Annual need: 600. This block is the top of a wheel fork. It hangs from a steering shaft and carries a side plate at each end.

Datum: steering axis, top face z = 0, x along the axle.
- Shaft: 46 mm flange with a 12 mm pilot 3 mm long, a 4 mm dowel at x = 14, and four M5 screws from below on 28 mm at 45 degrees. Their heads bear 14.5 mm below the top.
- Side plates: 60 mm wide, against x = -23 and x = 28. Each has M5 screws at y = ±18, z = -10, and 4 mm dowels at y = ±25, z = -4.5.
- A 3.5 mm lead comes down at x = -14 and leaves through the plate at x = -23. It is laid in sideways.
- Tyre: 100 mm across, axle at z = -76, and at y = 20 on left forks, y = -20 on right ones. One block serves both.

The wheel brings 557 N upward and 334 N sideways at the floor. One side plate may take all the side force, at axle height.

The block has accurate holes on three faces and weighs on a machine we want light, so I mill it from 6061-T6.

It is 51 mm long, 60 wide and 20 deep, which leaves more than 6 mm to the tyre. The side force acts at the axle, 76 mm below the top edge, about which it pries a side plate off. The two screws lie 10 mm below that edge, so each needs 334 × 76/10/2 = 1.3 kN, well within an M5's preload. Their threads are 15 mm deep.

Toward y = ±30 the underside rises at 30 degrees to an edge 9 mm deep. That removes metal the joint does not need and still leaves 2.6 mm outside the threads.

Counterbores 5.5 mm deep hold the shaft screws' heads. A 6.5 mm groove, 13 mm deep, opens through the end at x = -23 for the lead. The dowels press into this part, so both side plates can slide off.

CAD program (FreeCAD, mm):

```python
"""Fork crown. Hangs from the steering shaft's flange at z = 0; x is the way of the axle."""

import math
import FreeCAD as App
import Part
from FreeCAD import Vector

LEAD_IN = 0.5  # chamfer of seats and spigots
SHAFT_FLANGE_D = 46
SHAFT_PILOT_D = 12
SHAFT_PCD, SHAFT_DOWEL_AT = 28, 14
LEAD_AT, LEAD_GROOVE = -14, 6.5  # the wheel lead is laid into shaft and crown from the side, with its plug on
FORK_W = 60
CROWN_FROM, CROWN_TO = -23, 28
CROWN_T, CROWN_EDGE_T, CROWN_BEVEL, CROWN_GROOVE_DEEP = 20, 9, 30, 13  # bevelled at 30 degrees to front and rear
FORK_SCREW_AT, FORK_DOWEL_AT, FORK_THREAD = (18, 10), (25, 4.5), 15  # from the steering axis, and under the crown's top
DOWEL_D = 4
DOWEL_L = 10
DOWEL_PRESS = 0.02
PITCH = {2.5: 0.45, 3: 0.5, 4: 0.7, 5: 0.8}
CLEAR = {2.5: 2.7, 3: 3.4, 4: 4.5, 5: 5.5}
COUNTERBORE = {3: (6, 3.5), 4: (8, 4.5), 5: (9, 5.5)}
UP = Vector(0, 0, 1)


def polar(pcd, count, start=0):
    return [(pcd / 2 * math.cos(a), pcd / 2 * math.sin(a)) for a in (math.radians(start + 360 * i / count) for i in range(count))]


def bore(place, d, depth):
    """A flat-bottomed hole, down from a place: a point and the way its surface faces."""
    point, way = place
    return Part.makeCylinder(d / 2, depth, point, way * -1)


def lead_in(d, size=LEAD_IN):
    return Part.makeCone(d / 2, d / 2 + size, size, Vector(0, 0, -size))


def drill_depth(d, thread):
    return thread + 4 * PITCH[d]


def tapped(place, d, thread):
    return [bore(place, d, thread), bore(place, d - PITCH[d], drill_depth(d, thread))]


CROWN_SCREWS = polar(SHAFT_PCD, 4, 45)


def lead_groove(z):
    """The wheel lead's groove at a height, open toward -x."""
    r, x = LEAD_GROOVE / 2, -SHAFT_FLANGE_D / 2
    a, b = Vector(x, -r, z), Vector(LEAD_AT, -r, z)
    c, d = Vector(LEAD_AT, r, z), Vector(x, r, z)
    edges = [
        Part.LineSegment(a, b).toShape(),
        Part.Arc(b, Vector(LEAD_AT + r, 0, z), c).toShape(),
        Part.LineSegment(c, d).toShape(),
        Part.LineSegment(d, a).toShape(),
    ]
    return Part.Face(Part.Wire(edges))


def crown_ends(y, under):
    """A pair of places on each of the crown's end faces, facing out."""
    return [(Vector(x, side * y, -under), Vector(way, 0, 0)) for x, way in ((CROWN_FROM, -1), (CROWN_TO, 1)) for side in (-1, 1)]


half, keel = FORK_W / 2, FORK_W / 2 - (CROWN_T - CROWN_EDGE_T) / math.tan(math.radians(CROWN_BEVEL))
outline = [(-half, 0), (-half, -CROWN_EDGE_T), (-keel, -CROWN_T), (keel, -CROWN_T), (half, -CROWN_EDGE_T), (half, 0), (-half, 0)]
profile = Part.Face(Part.makePolygon([Vector(CROWN_FROM, y, z) for y, z in outline]))
crown = profile.extrude(Vector(CROWN_TO - CROWN_FROM, 0, 0))

cuts = [bore((Vector(0, 0, 0), UP), SHAFT_PILOT_D, CROWN_T), lead_in(SHAFT_PILOT_D)]
for x, y in CROWN_SCREWS:
    place = (Vector(x, y, -CROWN_T), UP * -1)
    cuts += [bore(place, CLEAR[5], CROWN_T), bore(place, *COUNTERBORE[5])]
cuts.append(lead_groove(0).extrude(Vector(0, 0, -CROWN_GROOVE_DEEP)))
for place in crown_ends(*FORK_SCREW_AT):
    cuts += tapped(place, 5, FORK_THREAD)
for place in [(Vector(SHAFT_DOWEL_AT, 0, 0), UP)] + crown_ends(*FORK_DOWEL_AT):
    cuts.append(bore(place, DOWEL_D - DOWEL_PRESS, DOWEL_L / 2 + 1))
    cuts.append(bore(place, DOWEL_D - 0.2, DOWEL_L / 2 + 2))

for tool in cuts:
    crown = crown.cut(tool)

result = crown.removeSplitter()
Part.show(result)
```
